The lower skin of a drone's starboard wing panel is formed plastic, 1.2 mm thick, and buckles ahead of the spar unless it is backed. Design the stiffener that is bonded to its inside. One per aircraft, 100 a year.

Datum: x outboard from the aircraft's middle, y aft from the root's leading edge.

- Root rib ends at x 630; the last rib starts at x 1680.
- Inside the skin, the leading edge runs from y 2 at the root to y 73.5 at the outer end, and the chord from 412 to 301 mm. The first tenth of the chord is curved enough to need no help.
- The spar's front face is at y 143.5.
- Ribs cross at x 858 (3 mm), 1026 (9 mm), 1089 (9 mm) and 1390 (3 mm). Each is notched from y 91 to 111, so something can pass under it there. Measured from the skin at the notch's middle, the height is about 4.4 mm at x 858 and falls to 4.0 mm at x 1390.

Add as little mass as you can. The wing gets hot in the sun.

Thickness, not strength, stops a thin skin from buckling, so light rigid PVC foam fits. One face is routed to the skin's curve. The back is flat, so the blank lies on the router's bed and is cut in one setting.

The core runs from x 649 to 1678. Its front edge follows 10% of the chord and its rear edge stops 2 mm short of the spar, so it narrows from about 98 to 38 mm. At its thinnest corner it is 2.5 mm.

Five separate pieces would each have to be placed by hand. I keep it whole with a bridge 14 mm wide, y 94 to 108, that passes under every rib through its notch. Slots for the ribs come in from both edges up to that bridge, with 2 mm of room on each side of the rib. Their inside corners have 3.2 mm radii for the cutter.

CAD program (CadQuery, mm):

```python
"""Panel lower nose core starboard.

It lies on its flat back at z = 0, with the face for the skin up: -x is outboard and +y is forward.
The origin is at one of its thinnest corners, not at the brief's datum; the functions below take x and y from that datum.
"""

import math
import cadquery as cq

WALL = 1.2
SEAM = 0.085  # half the bond line between two skins
BOND = 0.14  # bond line round ribs and formers
PLY = 3
PLY_HEAVY = 9
CHORD, THICK, CAMBER, STRAIGHT_AFT = 415, 0.15, 0.04, 0.76
JOINT_X = 624
BEND_X = 1690
BEND_LEAD, BEND_CHORD = 73, 302  # leading edge's set-back and the chord where the tip begins
AILERON_FROM = 860
SPAR_Y = 145
CORE_SPAN = (649, 1678)
CORE_NOSE = 0.1  # share of the chord where the core begins; the nose is stiff by its curve
CORE_PLAY, CORE_R, BRIDGE_W = 2, 3.2, 14  # room round a core, its inside corners, and the bridge by which it runs on through each rib
CORE_THIN, BRIDGE_Y = 2.5, 94  # least thickness and y of the bridges
SERVO_X = 1043
RAIL_IN = 17
RAIL_OUT = 46
PANEL_RIBS = [(AILERON_FROM - 2, PLY), (SERVO_X - RAIL_IN, PLY_HEAVY), (SERVO_X + RAIL_OUT, PLY_HEAVY), (1390, PLY)]


def steps(a, b, count):
    return [a + (b - a) * k / count for k in range(count + 1)]


def foil(s):
    """Height of the lower face at a share s of the chord: a four-digit section that runs straight to its trailing edge."""
    def naca(s):
        mean = CAMBER * (s * (0.8 - s) / 0.16 if s < 0.4 else (0.2 + 0.8 * s - s * s) / 0.36)
        return mean - 5 * THICK * (0.2969 * math.sqrt(s) - 0.126 * s - 0.3516 * s ** 2 + 0.2843 * s ** 3 - 0.1036 * s ** 4)
    slope = (naca(STRAIGHT_AFT + 0.001) - naca(STRAIGHT_AFT)) / 0.001
    return naca(min(s, STRAIGHT_AFT)) + slope * max(s - STRAIGHT_AFT, 0) - s * (naca(STRAIGHT_AFT) + slope * (1 - STRAIGHT_AFT))


def wing_station(x):
    """Leading edge and chord of the room between the wing's skins."""
    t = max(x - JOINT_X, 0) / (BEND_X - JOINT_X)
    return BEND_LEAD * t + WALL, CHORD + (BEND_CHORD - CHORD) * t - 2 * WALL


def height(x, y):
    """Inner face of the lower skin at y."""
    lead, chord = wing_station(x)
    return chord * foil(min(max((y - lead) / chord, 0), 1)) - SEAM


def under_skin(x, y):
    inward = cq.Vector(0, height(x, y - 1) - height(x, y + 1), 2).normalized()
    return cq.Vector(x, y, height(x, y)) + inward * BOND


def chord_y(x, share):
    lead, chord = wing_station(x)
    return lead + share * chord


def core_field(x):
    """Front and rear edge of the core, ahead of the main spar."""
    return chord_y(x, CORE_NOSE), SPAR_Y - PLY / 2 - CORE_PLAY


def core_corners():
    x0, x1 = CORE_SPAN
    return [(x, core_field(x)[k]) for x, k in ((x0, 0), (x1, 0), (x1, 1), (x0, 1))]


def core_place():
    """A frame on the core's flat back, with z toward its skin."""
    a, b, c, d = [under_skin(x, y) for x, y in core_corners()]
    out = (c - a).cross(d - b).normalized() * -1
    return cq.Plane(origin=b - out * CORE_THIN, xDir=cq.Vector(1, 0, 0) - out * out.x, normal=out)


def prism(place, corners):
    """A block on the core's flat back, with its corners given in the wing's plan."""
    laid = [place.toLocalCoords(under_skin(x, y)) for x, y in corners]
    return cq.Workplane("XY").polyline([(p.x, p.y) for p in laid]).close().extrude(30)


def skin_block():
    """All that lies within the lower skin, in the wing's frame."""
    shares = [(y - chord_y(x, 0)) / wing_station(x)[1] for x, y in core_corners()]
    x0, x1 = CORE_SPAN[0] - 5, CORE_SPAN[1] + 5
    rows = []
    for x in (x0, x1):
        points = [under_skin(x, chord_y(x, s)) for s in steps(min(shares) - 0.015, max(shares) + 0.015, 30)]
        rows.append([(p.y, p.z) for p in points])
    root, tip = rows
    marks = [float(k) for k in range(31)]
    return (
        cq.Workplane("YZ", origin=(x0, 0, 0))
        .spline(root, parameters=marks)
        .lineTo(root[-1][0], root[-1][1] + 30)
        .lineTo(root[0][0], root[0][1] + 30)
        .close()
        .workplane(offset=x1 - x0)
        .spline(tip, parameters=marks)
        .lineTo(tip[-1][0], tip[-1][1] + 30)
        .lineTo(tip[0][0], tip[0][1] + 30)
        .close()
        .loft(combine=False)
    )


def make_panel_lower_nose_core_port():
    """A slot for each rib runs in from both edges, up to the bridge."""
    place = core_place()
    core = prism(place, core_corners())
    for x, thick in PANEL_RIBS:
        (front, rear), half = core_field(x), thick / 2 + CORE_PLAY
        for y0, y1 in ((front - 8, BRIDGE_Y), (BRIDGE_Y + BRIDGE_W, rear + 8)):
            window = [(x - half, y0), (x + half, y0), (x + half, y1), (x - half, y1)]
            core = core.cut(prism(place, window).edges("|Z").fillet(CORE_R))
    skin = skin_block().val().moved(cq.Location(place).inverse)
    return core.intersect(cq.Workplane(obj=skin))


def make_panel_lower_nose_core_starboard():
    return make_panel_lower_nose_core_port().mirror("YZ")


result = make_panel_lower_nose_core_starboard()
```
